A robot's base carries a small circuit board with two lithium cells on the outside of its connector plate. This part covers them.

Datum: a point on the plate's outer face; seen from outside, x to the left and y down.
- The board is 60 x 96 mm, centred at (0, -11). Cells and leads stand up to 35 mm off the plate.
- A cable gland at (0, 50) is 17 mm across and 22 high.
- The plate is 6 mm steel with four through M4 threads at (±30, ±72).
- An EPDM gasket, 4 mm wide and 2 thick, is cut to suit the cover and wants about 20% squeeze.
- Connectors begin at x = -44. Screw heads 10 mm across sit at (54, ±79) and (-51, ±79).
- Dust, splashing coolant and the odd boot: IP54.
- The cells are changed on site.
- 200 a year.

At 200 a year a mould wouldn't pay, so the box is printed in PA12 powder, open side up. Nylon stands coolant and knocks.

The room inside is 66 x 124 x 36 mm, which clears the board by 3 mm at each side and the tallest lead by 1 mm. Walls and roof are 3 mm, with rounded outer edges.

The flange is 80 x 156 mm, so it stays 4 mm short of the connectors. It is 7 mm thick, to stay flat between screws that stand 144 mm apart. M4 x 12 screws then reach 5 mm into the plate.

A rebate round the opening is 1.6 mm deep. The 2 mm gasket is squeezed by 0.4 mm, or 20%, and the flange then meets the plate, so the screws can't crush it. The rebate is 5 mm wide, which leaves the rubber 1 mm to spread. The screw holes lie outside it and need no seals. EPDM, though, swells and softens in coolant that carries mineral oil, as most does, and wouldn't keep its seal. So the gasket's designer is asked to cut it from NBR instead, which stands such oil, still 4 mm wide and 2 thick. The rebate is drawn for that.

The part in CadQuery (millimetres):

```python
"""Battery box."""

import cadquery as cq

CLEARANCE = {3: 3.4, 4: 4.5, 5: 5.5, 6: 6.6, 8: 9, 10: 11, 12: 13.5, 16: 17.5, 20: 22}


def corners(length, width):
    return tuple((i * length / 2, j * width / 2) for i, j in ((1, 1), (-1, 1), (-1, -1), (1, -1)))


BATTERY_ROOM, BATTERY_WALL, BATTERY_FLANGE = (66, 124, 36), 3, (80, 156)
BATTERY_BOLTS = corners(60, 144)
BOLT_SIZE, GRIP = 4, 7
GASKET_REBATE = (5, 1.6)  # width and depth, for an NBR gasket 4 wide and 2 thick


def oblong(length, width, r):
    return cq.Sketch().rect(length, width).vertices().fillet(r).reset()


def battery_outline(more):
    length, width, _ = BATTERY_ROOM
    return oblong(length + 2 * more, width + 2 * more, 5 + more)


high, (rebate, deep) = BATTERY_ROOM[2], GASKET_REBATE

flange = cq.Workplane("XY").placeSketch(oblong(*BATTERY_FLANGE, 8)).extrude(GRIP)
room = cq.Workplane("XY").placeSketch(battery_outline(0)).extrude(high)
gasket = cq.Workplane("XY").placeSketch(battery_outline(rebate)).extrude(deep)
holes = (
    cq.Workplane("XY", origin=(0, 0, -1))
    .pushPoints(BATTERY_BOLTS)
    .circle(CLEARANCE[BOLT_SIZE] / 2)
    .extrude(GRIP + 2)
)

box = (
    cq.Workplane("XY")
    .placeSketch(battery_outline(BATTERY_WALL))
    .extrude(high + BATTERY_WALL)
    .faces(">Z")
    .edges()
    .fillet(BATTERY_WALL)
    .union(flange)
    .cut(room)
    .cut(gasket)
    .cut(holes)
)

result = box
```
